Housing of a small pneumatic rotary table; 600 a year. Datum: turning axis at the mounting face, x lengthwise, z up.
- Two pistons of 16 mm nominal size slide along x at y ±12.5, z 15.5, at up to 7 bar. Their seals are 16.6 across when free.
- A pinion on the axis meshes between them. Its bearings, 32 x 7 and 16 x 5, stand at z 30 and z 3; all enter from above.
- Sealed covers close both ends at x ±42, with M3 screws at (y, z) ±8.5, 30.5 and ±15.5, 3.8. Two air ways join them at y ±18.5, z 31.
- Machine: 14 mm spigot, 3 mm pin at x -21, two screws at x ±30, M6 from above or M8 from below.
- Top, z 34.5: a stop bar on M5 at (±30, 13.5) and 3 mm pins at (±24, 12.5), taking 650 N; a bearing clamp on four M3, 38 mm circle, from 45 degrees. Two more M5 at (±30, -13.5) and a hole for a 3 mm pin at (-23.5, -12) serve no part of the table. They stay empty while it swings: its stop arms pass 4.5 mm above the top, and only 1 mm above it from radius 36.5 out, and would strike a screw's head.
- T-slots for switches in both long sides: mouth 5.3, inside 6.6.

Slots, cylinders and air ways all run the full length, so one extruded section in 6063 gives them together. Drilled, the 3 mm air ways would be 28 diameters deep. The cylinders are extruded undersize and bored true to the bearing seats.

The pistons' spacing leaves 9 mm between bores. A 6.8 mm mounting hole fits there with 1.1 mm each side; the M8 thread stops 11 mm up, where 1.9 mm remains.

The gear chamber is 16.6 mm across, so the lower bearing drops through it to its seat. The upper seat passes the air ways with 1.0 mm of metal, which fixes how closely the section must be held.

Each cylinder end has a 19.2 mm O-ring seat, 0.9 deep, then a cone from 16.8 mm down to the bore. The cone is wider than a free seal, so the lip enters without being cut. Ends are chamfered 0.5, and the whole body is anodised.

The part in CadQuery (millimetres):

```python
"""Body."""

import math
import cadquery as cq

EDGE = 0.4  # broken outside edges
LEAD = 0.3  # lead-in of seats and journals
SMALL_LEAD = 0.2  # lead-in of small holes and pins
REAM_STOCK, REAM_ROOM = 0.1, 0.5  # a reamed hole is first drilled so much smaller and deeper
PIN_GRIP = 0.02
PIN_LEDGE = 0.19  # a dowel pin is pressed down onto the ledge that the reamer leaves over the pilot hole
PITCH = {3: 0.5, 4: 0.7, 5: 0.8, 8: 1.25}  # metric coarse threads
BODY_L, BODY_W, BODY_H = 84, 50, 34.5
SEAM = 0.5  # chamfer round each end; the shoulder of a fitting in the cover's side, 10 across, passes over it
BORE_D, BORE_Y, BORE_Z = 16, 12.5, 15.5  # the two cylinders
BORE_LEAD, BORE_LEAD_ANGLE = 0.4, 30  # their mouths are wider than a free seal
BORE_SEAT_D, BORE_SEAT_DEPTH = 19.2, 0.9  # seat of the O-ring at each cylinder end
GALLERY_D, GALLERY_Y, GALLERY_Z = 3, 18.5, 31  # extruded air galleries
SLOT_Z = (5.7, 25.7)  # T-slots for magnetic switches
SLOT_MOUTH, SLOT_DEPTH = 5.3, 4.5
SLOT_W, SLOT_LIP, SLOT_R = 6.6, 1.5, 0.6
MOUNT_PITCH, MOUNT_CBORE_D = 60, 11
MOUNT_D, MOUNT_CBORE_DEPTH = 6.8, 6.5  # for an ISO 4762 M6 from above
MOUNT_M, MOUNT_THREAD = 8, 11  # or an M8 from below
TOP_M, TOP_PITCH_Y = 5, 27
TOP_THREAD = 7.5
LOCATOR_D, LOCATOR_AT = 3, (-23.5, -12)  # for an ISO 2338 pin
LOCATOR_DEPTH = 3.5
CENTRING_D, BASE_KEY_AT = 14, (-21, 0)  # an H8 bore and a 3 H9 slot in the base locate the unit on its machine
UPPER_D = 32
LOWER_D = 16
LOWER_W = 5
UPPER_Z, LOWER_Z = 30, 3  # the shoulders that the two bearings stand on
LOWER_SEAT_D = LOWER_D - 0.01
OUTER_SHOULDER_D = 28
COLLAR_ROOM = 3  # under the upper bearing
CHAMBER_D, CHAMBER_Z = LOWER_D + 2 * LEAD, LOWER_Z + LOWER_W + LEAD  # the lower bearing drops through the gear chamber to its seat
COVER_M = 3
COVER_THREAD = 8
COVER_SCREWS = [(side * y, z) for y, z in ((8.5, 30.5), (15.5, 3.8)) for side in (-1, 1)]
RETAINER_M, RETAINER_SCREWS, RETAINER_CIRCLE = 3, 4, 38
RETAINER_THREAD = 5.5
KEY_L = 5
DOWEL_D, DOWEL_L, DOWEL_PROUD = 3, 8, 2.5  # two dowels under the stop bar take the blows of the stops
DOWEL_X, DOWEL_Y = 24, 12.5
SIDES = (-1, 1)


def polar(radius, angle):
    return radius * math.cos(math.radians(angle)), radius * math.sin(math.radians(angle))


def tap_drill(m):
    return round(m - PITCH[m], 1)


def drill_depth(m, thread):
    """Full-diameter depth of the tap drill under a blind thread."""
    return round(thread + 1.6 * PITCH[m], 1)


def bored(work, points, d, depth, lead):
    """Cuts a hole down from each point of the workplane, with a 90 degree lead-in."""
    return work.pushPoints(points).cskHole(d, d + 2 * lead, 90, depth)


def tapped(work, points, m, thread):
    """Cuts a blind tapped hole down from each point."""
    work = work.pushPoints(points).hole(tap_drill(m), drill_depth(m, thread))
    return bored(work, points, m, thread, SMALL_LEAD)


def reamed(work, points, d, depth):
    """Cuts a blind reamed hole down from each point."""
    work = work.pushPoints(points).hole(d - REAM_STOCK, depth + REAM_ROOM)
    return bored(work, points, d, depth, SMALL_LEAD)


def pin_seat(work, points, d, depth, pilot_depth):
    """Cuts a pressed pin's reamed seat, and its pilot hole, down from each point."""
    work = work.pushPoints(points).hole(d - PIN_GRIP - 2 * PIN_LEDGE, pilot_depth)
    return bored(work, points, d - PIN_GRIP, depth, SMALL_LEAD)


def mount_holes():
    return [(side * MOUNT_PITCH / 2, 0) for side in SIDES]


def top_holes():
    return [(x, side * TOP_PITCH_Y / 2) for x, _ in mount_holes() for side in SIDES]


def dowel_holes():
    return [(side * DOWEL_X, DOWEL_Y) for side in SIDES]


def retainer_holes():
    return [polar(RETAINER_CIRCLE / 2, (k + 0.5) * 360 / RETAINER_SCREWS) for k in range(RETAINER_SCREWS)]


def body_outline():
    """Corners (y, z, radius) of the extruded section."""
    side, lip, floor = BODY_W / 2, BODY_W / 2 - SLOT_LIP, BODY_W / 2 - SLOT_DEPTH
    half = [(side - EDGE, 0, 0), (side, EDGE, 0)]
    for z in SLOT_Z:
        lower = [(side, -SLOT_MOUTH / 2, EDGE), (lip, -SLOT_MOUTH / 2, 0), (lip, -SLOT_W / 2, EDGE), (floor, -SLOT_W / 2, SLOT_R)]
        half += [(y, z + dz, r) for y, dz, r in lower] + [(y, z - dz, r) for y, dz, r in reversed(lower)]
    half += [(side, BODY_H - EDGE, 0), (side - EDGE, BODY_H, 0)]
    return half + [(-y, z, r) for y, z, r in reversed(half)]


outline = body_outline()
lead_l = BORE_LEAD / math.tan(math.radians(BORE_LEAD_ANGLE))
envelope = (
    cq.Workplane("XY")
    .box(BODY_L, BODY_W, BODY_H, centered=(True, True, False))
    .faces("<X or >X")
    .edges()
    .chamfer(SEAM)
)

# the extruded section: switch slots and galleries
body = (
    cq.Workplane("YZ", origin=(-BODY_L / 2, 0, 0))
    .polyline([(y, z) for y, z, _ in outline])
    .close()
    .pushPoints([(side * GALLERY_Y, GALLERY_Z) for side in SIDES])
    .circle(GALLERY_D / 2)
    .extrude(BODY_L)
)
for radius in (EDGE, SLOT_R):
    places = [cq.Vector(0, y, z) for y, z, r in outline if r == radius]
    body = (
        body.edges("|X")
        .filter(lambda e: any((e.Center() - p).Length < 0.01 for p in places))
        .fillet(radius)
    )

# both ends: the seam's chamfer
body = body.intersect(envelope)

# cylinders, with O-ring seats and lead-ins for the piston seals
seat_x = BODY_L / 2 - BORE_SEAT_DEPTH
cylinder = (
    cq.Workplane("XY")
    .polyline([
        (-BODY_L / 2, 0),
        (-BODY_L / 2, BORE_SEAT_D / 2),
        (-seat_x, BORE_SEAT_D / 2),
        (-seat_x, BORE_D / 2 + BORE_LEAD),
        (-seat_x + lead_l, BORE_D / 2),
        (seat_x - lead_l, BORE_D / 2),
        (seat_x, BORE_D / 2 + BORE_LEAD),
        (seat_x, BORE_SEAT_D / 2),
        (BODY_L / 2, BORE_SEAT_D / 2),
        (BODY_L / 2, 0),
    ])
    .close()
    .revolve(360, (0, 0, 0), (1, 0, 0))
)
for side in SIDES:
    body = body.cut(cylinder.translate((0, side * BORE_Y, BORE_Z)))

# threads for the covers
for end in ("<X", ">X"):
    body = tapped(body.faces(end).workplane(origin=(0, 0, 0)), COVER_SCREWS, COVER_M, COVER_THREAD)

# gear chamber, both bearing seats and the centring bore in line
chamber = (
    cq.Workplane("XZ")
    .polyline([
        (0, 0),
        (CENTRING_D / 2 + LEAD, 0),
        (CENTRING_D / 2, LEAD),
        (CENTRING_D / 2, LOWER_Z),
        (LOWER_SEAT_D / 2, LOWER_Z),
        (LOWER_SEAT_D / 2, CHAMBER_Z - (CHAMBER_D - LOWER_SEAT_D) / 2),
        (CHAMBER_D / 2, CHAMBER_Z),
        (CHAMBER_D / 2, UPPER_Z - COLLAR_ROOM),
        (OUTER_SHOULDER_D / 2, UPPER_Z - COLLAR_ROOM),
        (OUTER_SHOULDER_D / 2, UPPER_Z),
        (UPPER_D / 2, UPPER_Z),
        (UPPER_D / 2, BODY_H - LEAD),
        (UPPER_D / 2 + LEAD, BODY_H),
        (0, BODY_H),
    ])
    .close()
    .revolve(360, (0, 0, 0), (0, 1, 0))
)
body = body.cut(chamber)

# top: mounting holes, threads, dowel seats
body = body.faces(">Z").workplane(origin=(0, 0, 0))
body = bored(body, mount_holes(), MOUNT_CBORE_D, MOUNT_CBORE_DEPTH, EDGE)
body = body.pushPoints(mount_holes()).hole(MOUNT_D)
body = tapped(body, top_holes(), TOP_M, TOP_THREAD)
body = tapped(body, retainer_holes(), RETAINER_M, RETAINER_THREAD)
body = reamed(body, [LOCATOR_AT], LOCATOR_D, LOCATOR_DEPTH)
body = pin_seat(body, dowel_holes(), DOWEL_D, DOWEL_L - DOWEL_PROUD, DOWEL_L)

# underside: locating slot and M8 threads
base_key = cq.Workplane("XY", origin=(*BASE_KEY_AT, 0))
key_slot = base_key.slot2D(KEY_L, LOCATOR_D).extrude(LOCATOR_DEPTH)
key_lead = base_key.slot2D(KEY_L + 2 * SMALL_LEAD, LOCATOR_D + 2 * SMALL_LEAD).extrude(SMALL_LEAD, taper=45)
body = body.cut(key_slot).cut(key_lead)
body = bored(body.faces("<Z").workplane(origin=(0, 0, 0)), mount_holes(), MOUNT_M, MOUNT_THREAD, LEAD)

result = body
```
